Design the turning output body of a hollow robot joint motor: 1,500 a year, in dry rooms, at up to 2,400 rpm. With z rearward from the output face, it meets a driven part (32 mm spigot, 20 mm inside, 2 mm high, three M3 screws on 38 mm), a 79 mm steel ring of bore 75.4 from z 2.5, 28 magnets 7 mm wide with flats at radius 35.9 from z 5, 17 mm bearings at z 7 to 12 and 17 to 22 with a spacer between, an M16 × 1 nut behind them, an 8 mm tube with 1.94 mm lugs 9.5 across that end at z 5.2, and a ring magnet at z 25.5. Fixed coils start at z 2.5 outside radius 24, the core at z 4.8 outside radius 20, its support at z 6; the load is 2.5 N m and a 100 N rearward push 100 mm off the axis.

Output face, spindle and ring seat must run true together, so they are one piece of aluminium 6061, turned from bar, milled and anodised.

The push bends the spindle with 10 N m. At 17 mm outside and 8 mm inside that is 10,000 / 459 mm³ = 22 MPa. Behind the journal come a thread relief and the M16 thread.

The inside follows the fixed parts in steps: a thin plate to z 2.1 in front of the coils, 4.3 mm of metal for the M3 threads, and a web to z 5.5. A 32 mm recess, 3 mm deep, takes the spigot round an 18 mm hub.

Ten windows let air to the coils. The spokes between them are about 4.7 mm wide at their narrowest, near the inner end, and see under 20 MPa at peak torque.

The ring is bonded on a 75.36 mm lip. Its rear edge is cut into 28 pockets, 7.08 mm wide, which set the magnets' pitch. Two 2 mm notches take the tube's lugs.

The part in FreeCAD (millimetres):

```python
"""Rotor bell."""

import math
import FreeCAD as App
import Part
from FreeCAD import Vector

MOTOR_D = 79
EDGE = 0.3  # lead-in and edge break
GLUE = 0.04
FLAT_D, CONE_FALL = 42, 1
RIM_Z, PLATE_Z = 2.5, 2.1
RECESS_D, RECESS_Z = 32, 3
HUB_D, HUB_Z, COUNTERBORE_D = 18, 1, 12
FACE_CHAMFER = 0.5
WINDOWS, WINDOW_ANGLE, WINDOW_CORNER = 10, 25, 2
WINDOW_INNER_R, WINDOW_OUTER_R = 22.5, 36
OUTPUT_HOLES, OUTPUT_PCD, OUTPUT_THREAD = 3, 38, 3  # output face: 3 x M3, for screws that go in 4 to 4.5, short of the fixed core at z 4.8
NOTCH_W, NOTCH_R, NOTCH_Z = 2, 5, 5.2  # the section of a DIN 6885 keyway for an 8 mm shaft
NOTCH_CORNER = 0.4  # left by the cutter
LIP_BORE = 73
BOSS_D, BOSS_Z = 44, 4.3  # metal for the output threads
WEB_D, WEB_Z = 34, 5.5
RING_BORE = 75.4  # the wall carries half a pole's flux without saturating
LIP_D = RING_BORE - GLUE  # the ring is bonded on this lip, so that it doesn't dish the spokes
POLES, MAGNET_W, MAGNET_R = 28, 7, 35.9
COMB_Z, POCKET_W, POCKET_FLARE = 7, MAGNET_W + 0.08, 0.2  # fingers on the lip set the magnets' pitch
JOURNAL_D = 17
FRONT_BEARING_Z = 7
ABUTMENT_D = 19.6
NUT_THREAD = 16
RELIEF_D, RELIEF_Z, RELIEF_W, SPINDLE_END_Z = 14.6, 20.7, 1.5, 25.5
SHAFT_D = 8
STACK_Z = 5

ORIGIN, AXIS = Vector(0, 0, 0), Vector(0, 0, 1)


def section(*corners):
    """The half section of a turned piece, from (diameter, z) or (diameter, z, chamfer)."""
    points = [Vector(d / 2, 0, z) for d, z, *_ in corners]
    outline = []
    for i, (_, _, *size) in enumerate(corners):
        p = points[i]
        if size:
            for q in (points[i - 1], points[(i + 1) % len(points)]):
                outline.append(p + (q - p).normalize() * size[0])
        else:
            outline.append(p)
    return Part.Face(Part.makePolygon(outline + outline[:1]))


def polar_copies(shape, count, start=0):
    """Copies of a shape, evenly spaced around the z axis."""
    return [shape.rotated(ORIGIN, AXIS, start + i * 360 / count) for i in range(count)]


def window_cutter():
    """One cooling window, centred on x."""
    side = section((2 * WINDOW_INNER_R, 0), (2 * WINDOW_OUTER_R, 0),
                   (2 * WINDOW_OUTER_R, STACK_Z), (2 * WINDOW_INNER_R, STACK_Z))
    window = side.revolve(ORIGIN, AXIS, WINDOW_ANGLE)
    corners = [e for e in window.Edges if e.BoundBox.ZLength > STACK_Z / 2]
    return window.makeFillet(WINDOW_CORNER, corners).rotated(ORIGIN, AXIS, -WINDOW_ANGLE / 2)


def notch_cutter():
    """The hub's bore with the two notches for the shaft's lugs."""
    bore = Part.makeCylinder(SHAFT_D / 2, NOTCH_Z)
    slot = Part.makeBox(NOTCH_W, 2 * NOTCH_R, NOTCH_Z, Vector(-NOTCH_W / 2, -NOTCH_R, 0))
    notches = bore.fuse(slot).removeSplitter()
    corners = [e for e in notches.Edges
               if e.BoundBox.ZLength > NOTCH_Z / 2 and abs(e.CenterOfMass.y) > NOTCH_W]
    return notches.makeFillet(NOTCH_CORNER, corners)


def magnet_pocket():
    """The gap between two fingers of the lip, flared at its mouth; it runs outward along x."""
    half = [(POCKET_W / 2, STACK_Z), (POCKET_W / 2, COMB_Z - POCKET_FLARE), (POCKET_W / 2 + POCKET_FLARE, COMB_Z)]
    outline = half + [(-y, z) for y, z in half[::-1]] + half[:1]
    face = Part.Face(Part.makePolygon([Vector(MAGNET_R, y, z) for y, z in outline]))
    return face.extrude(Vector(MOTOR_D / 2 - MAGNET_R, 0, 0))


bell = section(
    (SHAFT_D, RECESS_Z, EDGE), (COUNTERBORE_D, RECESS_Z), (COUNTERBORE_D, HUB_Z, FACE_CHAMFER),
    (HUB_D, HUB_Z, FACE_CHAMFER), (HUB_D, RECESS_Z), (RECESS_D, RECESS_Z), (RECESS_D, 0, FACE_CHAMFER),
    (FLAT_D, 0), (MOTOR_D, CONE_FALL, EDGE), (MOTOR_D, RIM_Z), (LIP_D, RIM_Z), (LIP_D, COMB_Z, EDGE),
    (LIP_BORE, COMB_Z), (LIP_BORE, PLATE_Z), (BOSS_D, PLATE_Z), (BOSS_D, BOSS_Z), (WEB_D, BOSS_Z),
    (WEB_D, WEB_Z), (ABUTMENT_D, WEB_Z), (ABUTMENT_D, FRONT_BEARING_Z), (JOURNAL_D, FRONT_BEARING_Z),
    (JOURNAL_D, RELIEF_Z, EDGE), (RELIEF_D, RELIEF_Z), (RELIEF_D, RELIEF_Z + RELIEF_W), (NUT_THREAD, RELIEF_Z + RELIEF_W),
    (NUT_THREAD, SPINDLE_END_Z, FACE_CHAMFER), (SHAFT_D, SPINDLE_END_Z)).revolve(ORIGIN, AXIS, 360)

bell = bell.cut(polar_copies(window_cutter(), WINDOWS, 180 / WINDOWS))
cone = max((f for f in bell.Faces if isinstance(f.Surface, Part.Cone)), key=lambda f: f.Area)
rims = [e for e in cone.Edges
        if FLAT_D / 2 + 1 < math.hypot(e.CenterOfMass.x, e.CenterOfMass.y) < LIP_BORE / 2
        and not isinstance(e.Curve, Part.Line)]
bell = bell.makeChamfer(FACE_CHAMFER, rims)

bell = bell.cut(notch_cutter()).removeSplitter()
bell = bell.cut(polar_copies(magnet_pocket(), POLES))
hole = Part.makeCylinder(OUTPUT_THREAD / 2, SPINDLE_END_Z + 2, Vector(OUTPUT_PCD / 2, 0, -1))
bell = bell.cut(polar_copies(hole, OUTPUT_HOLES))

result = bell.removeSplitter()
Part.show(result)
```
